- Four of these carry disinfectant fog outward from a hub on top of a robot's mast.
- Datum: the arm's own axis, z = 0 at the bottom of its socket in the hub, 36 mm from the mast's axis. The arm rises outward at 15°.
- Socket: 32.1 mm bore in PVC, 6 to 15 mm deep round its rim, with a 22 mm airway in its floor.
- The fog should leave at least 200 mm from the mast's axis. Nothing may reach beyond 250 mm.
- Condensate must drain back into the hub.
- Load: a 20 N knock at the tip, in any direction. People brush past, so no sharp edges.
- Wet fog inside, wiped outside.
- 800 a year.

The arm is a plain tube, so the work lies in strength at the root and a bore that drains. PVC is chosen because it cements to the hub and withstands the fog.

The bore is 22 mm from end to end, the same as the hub's airway. With a 15° slope and no step, condensate runs straight back.

At 190 mm long, the arm opens (36 + 190) × cos 15° = 218 mm from the mast's axis, and its rim reaches 222 mm. The root is 32 mm across for the first 18 mm, more than the deepest part of the socket, so the whole joint is cylindrical. From there it tapers to 28 mm, which saves weight at the tip and still leaves a 3 mm wall.

A 20 N knock acts about 184 mm from the socket's rim: 3.7 N m on 2498 mm³, or 1.5 MPa. The tip bends by about half a millimetre. The arm is turned from thick-walled tube, which saves drilling, and its tip is chamfered 1.2 mm on the outside. The bore's edge at the tip is within reach of a passing hand too, and left square it would miss the call for no sharp edges. It has a 0.5 mm chamfer, which leaves a flat rim 1.3 mm wide.

The model, in CadQuery:

```python
"""Nozzle arm."""

import math

import cadquery as cq

ARM_ROOT_D = 32
ARM_TIP_D = 28
ARM_L = 190
ARM_SPIGOT = 18
ARM_BORE = 22

taper = math.atan2((ARM_ROOT_D - ARM_TIP_D) / 2, ARM_L - ARM_SPIGOT)

# The half section, with its chamfers drawn in
arm = (
    cq.Workplane("XZ")
    .polyline(
        [
            (ARM_BORE / 2, 0),
            (ARM_ROOT_D / 2 - 0.6, 0),
            (ARM_ROOT_D / 2, 0.6),
            (ARM_ROOT_D / 2, ARM_SPIGOT),
            (ARM_TIP_D / 2 + 1.2 * math.sin(taper), ARM_L - 1.2 * math.cos(taper)),
            (ARM_TIP_D / 2 - 1.2, ARM_L),
            (ARM_BORE / 2 + 0.5, ARM_L),
            (ARM_BORE / 2, ARM_L - 0.5),
        ]
    )
    .close()
    .revolve(360, (0, 0, 0), (0, 1, 0))
)

result = arm
```
